In the caster swivel of a small weeding robot, a 7.98 mm spindle turns in two 8 x 22 x 7 ball bearings pressed into a block from both ends, toward shoulders 24 mm apart with a 19 mm bore between them. This part sits on the spindle between the inner rings, which are 12.5 mm across, and passes on the clamping force of the spindle's nut, up to 2 kN, so that no force goes through balls and outer rings. It is shut in behind sealed bearings, and 20 a year are enough.

Length decides whether the swivel turns freely. At exactly 24 mm, any error on the short side would let the nut squeeze the bearings against their shoulders. I make it 24.2 mm, so the upper bearing stands 0.2 mm off its shoulder and the nut clamps only inner rings and sleeve.

The outside is 12 mm, just under the inner ring's 12.5 mm, so it cannot touch the seals or outer rings, and it clears the block's bore by 3.5 mm all round. The bore is 8.2 mm and slides over the spindle by hand.

It is a plain turned tube of 6061. With 0.3 mm chamfers each end bears on 41 mm², and 2 kN gives 49 MPa, which the alloy stands easily.

The model, in CadQuery:

```python
"""Sleeve."""

import cadquery as cq

B608 = (8, 22, 7, 12.5)
BLOCK_BELOW = 30
BLOCK_ABOVE = 8
SPACER_D = 12
SPACER_BORE = 8.2
SWIVEL_FLOAT = 0.2  # the upper bearing stands off its shoulder, so the locknut clamps only the inner rings
SLEEVE_L = BLOCK_BELOW + BLOCK_ABOVE - 2 * B608[2] + SWIVEL_FLOAT

result = (
    cq.Workplane("XY")
    .circle(SPACER_D / 2)
    .circle(SPACER_BORE / 2)
    .extrude(SLEEVE_L)
    .edges("%CIRCLE")
    .chamfer(0.3)
)
```
